The last 327 mm of a drone's left wing, tapering from 110 to 83 mm chord at 13% thickness, 4% camber and 5°, carries an aileron that swings 20° each way. From the spar's axis at the bonded inner end, a 10 mm tube reaches 127 mm out; a 2 mm index pin sits 58 mm behind, 7 mm deep; the aileron runs from 13 to 299 mm out on two 2 mm pins, its hinge line 49 mm behind the axis at first and 32 mm at last; its servo, 23.5 by 17 by 8 mm, has its output 30 mm ahead of the hinge and 52 mm out, under a cover of 28 by 34 by 0.8 mm; and an airspeed probe with a 7 mm root enters the nose 217 mm out. The leads of servo and probe come in through a slot of 16 by 5 mm in the inner end, 26.5 mm behind the axis and 2.2 mm below it. The panel lifts 12 N in a 2 g turn, ten are made a year, and only pieces up to 300 mm can be built standing on end.

Pocket, hinge and probe seat all have to fit in a section only 11 to 14 mm thick, so I print the panel in resin, with a 0.7 mm skin. It is longer than the build height and stands on its trailing edge.

The spar tube ends 127 mm out. From there a solid web, 6 mm instead of 3 mm thick, takes over the bending, where little load is left. Ribs stand at 127, 187, 247 and 282 mm.

A round cove follows the aileron's nose with a 0.4 mm gap, so the slot stays narrow through the swing. The hinge pins sit in 2.1 mm holes at the cove's ends.

The servo lies flat in a pocket with 0.25 mm of play, and a recess around it takes the cover and its four small screws. The nose is solid for 12 mm of span at the probe, with a 7.1 mm bore. The tip thins over its last 14 mm into a rounded edge.

The part in CadQuery (millimetres):

```python
"""Left tip panel. x points forward, y to the tip and z up; the spar's axis at the inner end lies at x = -12, y = 573, z = 0."""

import math
import cadquery as cq

BOND = 0.1  # bond line
DRAIN = 3.2  # lets the resin out of a hollow
LEAD_IN = 0.3
RIB = 1  # printed ribs
DOWEL_D, INDEX_L = 2, 14  # an index pin clocks each joint that has only a round tube through it
WING_WALL = 0.7
TRAILING_EDGE = 1
WING_NOSE, WING_CHORD, WING_THICK, WING_CAMBER, INCIDENCE = 23, 135, 0.13, 0.04, 5
WING_SEAM = 266
WING_SPLIT = 573  # filled joint between two prints
WING_TIP, TIP_CHORD, TIP_NOSE = 900, 83, 21
TIP_ROUND = ((14, 1), (8, 0.9), (3, 0.62), (0, 0.25))  # distance from the tip, share of the thickness
SPAR_X, SPAR_WEB, TIP_WEB = -12, 3, 6
TIP_SPAR = (10, 520, 700)
WING_INDEX_X = -70
DUCT_X, DUCT_Z = -38.5, -2.2  # cable way
TIP_RIBS = (700, 760, 820, 855)
PITOT_Y = 790
PITOT_IN = 22
SENSOR_D = 7
AILERON_SPAN, AILERON_SHARE, AILERON_HORN = (586, 872), 0.765, 625
FLAP_GAP, COVE_LIP, HINGE_PIN_IN, HINGE_PIN_L = 0.4, 2.2, 8, 12
SERVO_X, SERVO_L, SERVO_H, SERVO_T, SERVO_NOSE, SERVO_Y = 30, 23.5, 17, 8, 6, 2.5
SERVO_LEAD_Y = 11
SERVO_PLAY = 0.25
SERVO_BACK = SERVO_X + SERVO_NOSE - SERVO_L  # the end that its lead leaves
COVER = (28, 34, 0.8)
COVER_AT = (24.25, 8.5)
COVER_SCREW_EDGE = 3
LEFT = cq.Vector(0, 1, 0)


def block(x, y, z, at="XY"):
    """A box over three ranges; a single number stands for that much to each side."""
    spans = [(-s, s) if isinstance(s, (int, float)) else s for s in (x, y, z)]
    middle = tuple(sum(s) / 2 for s in spans)
    return cq.Workplane(at).transformed(offset=middle).box(*(b - a for a, b in spans))


def rod(a, b, d):
    """A cylinder from point a to point b."""
    a, b = cq.Vector(a), cq.Vector(b)
    return cq.Solid.makeCylinder(d / 2, (b - a).Length, a, b - a)


def posts(places, d, z0, z1, at):
    """Upright bosses or holes."""
    return cq.Workplane(at).workplane(offset=z0).pushPoints(places).circle(d / 2).extrude(z1 - z0)


def lead_in(point, way, d, size=LEAD_IN):
    """The chamfer at the mouth of a bore that runs from that point along that way."""
    return cq.Solid.makeCone(d / 2 + size, d / 2 - size, 2 * size, cq.Vector(point), way)


def loft(wires, ruled=False):
    return cq.Workplane(obj=cq.Solid.makeLoft(wires, ruled))


class Foil:
    """A section across y: NACA four-digit camber with the -64 thickness, which leaves room for a servo."""

    def __init__(self, y, nose, chord, thick):
        self.y, self.nose, self.chord, self.thick = y, nose, chord, thick
        self.z = 0

    def mid(self, x):
        f = (self.nose - x) / self.chord
        arch = 1 - ((f - 0.4) / (0.4 if f < 0.4 else 0.6)) ** 2
        return self.z + WING_CAMBER * self.chord * arch - math.tan(math.radians(INCIDENCE)) * (self.nose - x)

    def half(self, x):
        f = min(max((self.nose - x) / self.chord, 0), 1)
        front = 2.969 * math.sqrt(f) - 2.469 * f + 1.754 * f ** 2 - 2.669 * f ** 3
        rear = 3.333 * (1 - f) - 2.778 * (1 - f) ** 2
        return self.thick / 2 * (front if f < 0.4 else rear) + TRAILING_EDGE / 2 * max((f - 0.4) / 0.6, 0) ** 2

    def point(self, x, side=0, wall=0):
        """On the upper (1) or lower (-1) skin, wall inside it; 0 gives the mean line."""
        inset = wall * math.hypot(1, self.half(x - 0.5) - self.half(x + 0.5))
        return cq.Vector(x, self.y, self.mid(x) + side * (self.half(x) - inset))

    def skin(self, x0, x1, side, wall=0):
        steps = [(k / 10) ** 1.5 for k in range(11)]
        points = [self.point(x0 + (x1 - x0) * s, side, wall) for s in steps]
        return cq.Edge.makeSpline(points, parameters=list(range(11)))

    def outline(self):
        points = [self.point(self.nose - self.chord * (k / 9) ** 2, 1 if k < 0 else -1) for k in range(-9, 10)]
        return cq.Wire.assembleEdges([
            cq.Edge.makeSpline(points, parameters=list(range(19))),
            cq.Edge.makeLine(points[-1], points[0]),
        ])

    def room(self, wall, rear):
        top, bottom = (self.skin(self.nose - 2.5, rear, side, wall) for side in (1, -1))
        return cq.Wire.assembleEdges([
            top,
            cq.Edge.makeLine(top.endPoint(), bottom.endPoint()),
            bottom,
            cq.Edge.makeLine(bottom.startPoint(), top.startPoint()),
        ])

    def cove(self, hinge):
        """The room that a flap needs in the fixed part."""
        r, at = self.half(hinge) + FLAP_GAP, self.point(hinge)
        lip = math.sqrt(r * r - COVE_LIP ** 2)
        corners = [
            at + cq.Vector(x, 0, z)
            for x, z in ((COVE_LIP, lip), (COVE_LIP, 15), (-45, 15), (-45, -15), (COVE_LIP, -15), (COVE_LIP, -lip))
        ]
        sides = [cq.Edge.makeLine(a, b) for a, b in zip(corners, corners[1:])]
        nose = cq.Edge.makeThreePointArc(corners[-1], at + cq.Vector(r, 0, 0), corners[0])
        return cq.Wire.assembleEdges([*sides, nose])


def wing_foil(y):
    out = max(y - WING_SEAM, 0) / (WING_TIP - WING_SEAM)
    chord = WING_CHORD + (TIP_CHORD - WING_CHORD) * out
    foil = Foil(y, WING_NOSE + (TIP_NOSE - WING_NOSE) * out, chord, WING_THICK * chord)
    foil.z = -foil.mid(SPAR_X)
    return foil


def tip_foil(d, share):
    foil = wing_foil(WING_TIP - d)
    foil.nose -= 9 * (1 - share)
    foil.chord -= 12 * (1 - share)
    foil.thick *= share
    return foil


def hinge(y):
    """A point on the aileron's hinge line."""
    a, b = (f.point(f.nose - AILERON_SHARE * f.chord) for f in map(wing_foil, AILERON_SPAN))
    return a + (b - a) * ((y - a.y) / (b.y - a.y))


def servo_frame():
    """On the hinge at the horn: y along the hinge, x toward the servo, whose cover lies flush at -z."""
    origin = hinge(AILERON_HORN)
    along = (hinge(AILERON_HORN + 1) - origin).normalized()
    ahead = wing_foil(AILERON_HORN).point(origin.x + COVER_AT[0], -1) + cq.Vector(0, 0, SERVO_T / 2 + COVER[2] + 0.2) - origin
    ahead = ahead - along * ahead.dot(along)
    return cq.Plane(origin, ahead, ahead.cross(along))


SERVO = servo_frame()
COVER_SCREWS = [
    (COVER_AT[0] + i * (COVER[0] / 2 - COVER_SCREW_EDGE), COVER_AT[1] + j * (COVER[1] / 2 - COVER_SCREW_EDGE))
    for i in (1, -1) for j in (1, -1)
]


def cover_block(margin, z0, z1):
    """The cover's outline, wider by a margin all round."""
    return (
        cq.Workplane(SERVO).workplane(offset=z0).center(*COVER_AT)
        .rect(COVER[0] + 2 * margin, COVER[1] + 2 * margin).extrude(z1 - z0)
    )


def span_rib(y, duct_x, duct_w, duct_z, duct_h, t=RIB):
    """A rib with its cable way, to be left standing in a room."""
    return (
        cq.Workplane("XZ", origin=(0, y, 0)).center(duct_x, duct_z)
        .rect(200, 50).slot2D(duct_w, duct_h).extrude(-t)
    )


def fixed_room(y0, y1):
    """The room ahead of a control surface's cove, less the spar's web and the servo's seat."""
    sections = []
    for y in (y0, y1):
        foil, x = wing_foil(y), hinge(y).x
        sections.append(foil.room(WING_WALL, x + foil.half(x) + FLAP_GAP + 1))
    return (
        loft(sections, ruled=True)
        .cut(block((SPAR_X - SPAR_WEB / 2, SPAR_X + SPAR_WEB / 2), WING_TIP, 20))
        .cut(cover_block(1, -20, -SERVO_T / 2 + 1))
        .cut(block((SERVO_BACK - 1.3, SERVO_X + SERVO_NOSE + 1.3), (SERVO_Y - 1.3, SERVO_Y + SERVO_H + 1.3), 20, SERVO))
        .cut(posts(COVER_SCREWS, 4.6, -20, 20, SERVO))
    )


def cut_for_surface(wing):
    """Cove, holes for the hinge pins, and the servo's pocket under its cover."""
    y0, y1 = AILERON_SPAN
    wing = wing.cut(loft([wing_foil(y).cove(hinge(y).x) for y in (y0 - FLAP_GAP, y1 + FLAP_GAP)], ruled=True))
    along = (hinge(y1) - hinge(y0)).normalized()
    for y, way in ((y0, along), (y1, along * -1)):
        pin = hinge(y) - way * (HINGE_PIN_L - HINGE_PIN_IN)
        wing = wing.cut(rod(pin - way * 35, pin + way * HINGE_PIN_L, DOWEL_D + BOND))
    front, deep = SERVO_X + SERVO_NOSE + SERVO_PLAY, SERVO_T / 2 + SERVO_PLAY
    lead = [SERVO.toWorldCoords((x, SERVO_LEAD_Y, 0)) for x in (SERVO_BACK - 4, SERVO_BACK)]
    return (
        wing.cut(cover_block(0.25, -12, -SERVO_T / 2))
        .cut(block((SERVO_BACK - SERVO_PLAY, front), (SERVO_Y - SERVO_PLAY, SERVO_Y + SERVO_H + SERVO_PLAY), deep, SERVO))
        .cut(block((SERVO_X - SERVO_NOSE, front), (-2.5, SERVO_Y), deep, SERVO))
        .cut(rod(*lead, 4.5))
        .cut(posts(COVER_SCREWS, 1.4, -SERVO_T / 2 - 1, 2.2, SERVO))
    )


start, straight = WING_SPLIT + BOND / 2, WING_TIP - TIP_ROUND[0][0]

room = fixed_room(start + 1.5, straight - 2)
for y in TIP_RIBS:
    room = room.cut(span_rib(y, DUCT_X + 12, 12, -0.5, 4))
room = (
    room.cut(block((SPAR_X - TIP_WEB / 2, SPAR_X + TIP_WEB / 2), (TIP_RIBS[0], WING_TIP), 20))  # it takes over from the spar
    .cut(block((0, WING_NOSE), (PITOT_Y - 6, PITOT_Y + 6), 20))
)

wing = (
    loft([wing_foil(y).outline() for y in (start, straight)], ruled=True)
    .union(loft([tip_foil(d, share).outline() for d, share in TIP_ROUND]))
    .cut(room)
)
wing = cut_for_surface(wing)

# spar
wing = (
    wing.cut(rod((SPAR_X, 0, 0), (SPAR_X, TIP_SPAR[2] + 1.5, 0), TIP_SPAR[0] + BOND))
    .cut(lead_in((SPAR_X, start, 0), LEFT, TIP_SPAR[0] + BOND))
)

# index pin
index = wing_foil(WING_SPLIT).point(WING_INDEX_X)
reach = LEFT * (INDEX_L / 2 + 0.5)
wing = (
    wing.cut(rod(index - reach, index + reach, DOWEL_D + BOND))
    .cut(lead_in(index, LEFT, DOWEL_D + BOND, 0.5))
)

# cable way and drains
wing = wing.cut(cq.Workplane("XZ", origin=(0, WING_SPLIT, 0)).center(DUCT_X, DUCT_Z).slot2D(16, 5).extrude(-3))
nose_drain = [f.point(f.nose - 9) for f in map(wing_foil, (WING_SPLIT, straight - 4))]
wing = (
    wing.cut(rod(*nose_drain, DRAIN))
    .cut(rod((SPAR_X - 4, PITOT_Y - 10, 0), (SPAR_X + 4, PITOT_Y - 10, 0), 5))
)

# pitot
foil = wing_foil(PITOT_Y)
pitot_z = foil.mid(SPAR_X + PITOT_IN)
wing = wing.cut(rod((foil.nose - PITOT_IN - 2, PITOT_Y, pitot_z), (foil.nose + 5, PITOT_Y, pitot_z), SENSOR_D + BOND))

result = wing
```
